The front wheel of a crawler's rubber track turns the track round and keeps it tight. Dimensions are from the wheel's axis and its middle plane.
- The track's inner face runs at 95 mm radius. Two rows of guide lugs, 24 mm high, leave a 34 mm gap at the middle.
- It turns on a fixed axle with two 25 × 52 × 15 bearings, whose inner faces lie 38 mm either side of the middle.
- A 32 × 52 × 10 seal sits outside each bearing, its outer face at 64 mm.
- The arms that hold the axle begin at 69 mm.
- Radial load up to 25.7 kN when a stone is caught.
- Runs in grit and water, about 1 m/s at the rim.
- 100 a year.

Stones hit this wheel through the track, so it has to be tough: ductile iron, sand-cast, which gives rim, web and hub in one piece. The rim is 30 mm wide and runs between the lugs with 2 mm on each side.

A 14 mm web joins rim and hub; the worst load puts about 25,700 / (14 × 80) = 23 MPa on it. The hub is 76 to 80 mm across, which leaves at least 12 mm of iron outside the bearings, and 128 mm long, so that the seals end flush with it.

The hub is cast solid and then bored. Both seats are 52 mm with an N7 fit, and a 46 mm bore between them leaves the shoulders for the bearings. The hub's sides taper about 2° so that the pattern draws. Only rim, hub faces and bore are turned.

The model, in FreeCAD:

```python
"""Idler."""

import math

import FreeCAD as App
import Part
from FreeCAD import Vector

TIGHT = 0.02  # a wheel bearing's N7 seat is so much smaller than its outer ring
IDLER_R = 95
IDLER_RIM = 30
IDLER_WEB = 14
IDLER_HUB = 78
WHEEL_W, WHEEL_BORE, WHEEL_SHOULDER = 128, 46, 38
WHEEL_BEARING = (25, 52, 15)


def outline(points):
    """A face on XZ through corners (x, z) or (x, z, radius)."""
    spans = []
    for before, here, after in zip(points[-1:] + points[:-1], points, points[1:] + points[:1]):
        p, r = Vector(here[0], 0, here[1]), here[2] if len(here) > 2 else 0
        if not r:
            spans.append([p])
            continue
        a = (Vector(before[0], 0, before[1]) - p).normalize()
        b = (Vector(after[0], 0, after[1]) - p).normalize()
        half = a.getAngle(b) / 2
        middle = (a + b).normalize()
        spans.append([p + a * (r / math.tan(half)), p + middle * (r / math.sin(half) - r), p + b * (r / math.tan(half))])
    edges = []
    for span, following in zip(spans, spans[1:] + spans[:1]):
        if len(span) > 1:
            edges.append(Part.Arc(*span).toShape())
        if (span[-1] - following[0]).Length > 1e-6:
            edges.append(Part.LineSegment(span[-1], following[0]).toShape())
    return Part.Face(Part.Wire(edges))


def turned(profile):
    """Revolves a half section of (radius, z) about z."""
    return Part.makeSolid(outline(profile).revolve(Vector(0, 0, 0), Vector(0, 0, 1), 360))


def wheel_bore():
    """The half section of the bore of a roller or idler, from the top down: N7 seats for bearings and seals."""
    half, r = WHEEL_W / 2, (WHEEL_BEARING[1] - TIGHT) / 2
    upper = [(r + 1, half), (r, half - 1), (r, WHEEL_SHOULDER), (WHEEL_BORE / 2, WHEEL_SHOULDER)]
    return upper + [(x, -z) for x, z in upper[::-1]]


def idler_face():
    """One face of the idler as cast, from the hub's end to the rim, with its draft."""
    return [
        (IDLER_HUB / 2 - 1, WHEEL_W / 2),
        (IDLER_HUB / 2 + 1, IDLER_WEB / 2, 6),
        (IDLER_R - 20, IDLER_WEB / 2, 4),
        (IDLER_R - 17, IDLER_RIM / 2),
        (IDLER_R, IDLER_RIM / 2),
    ]


idler = turned([(p[0], -p[1], *p[2:]) for p in idler_face()] + idler_face()[::-1] + wheel_bore())

result = idler
Part.show(result)
```
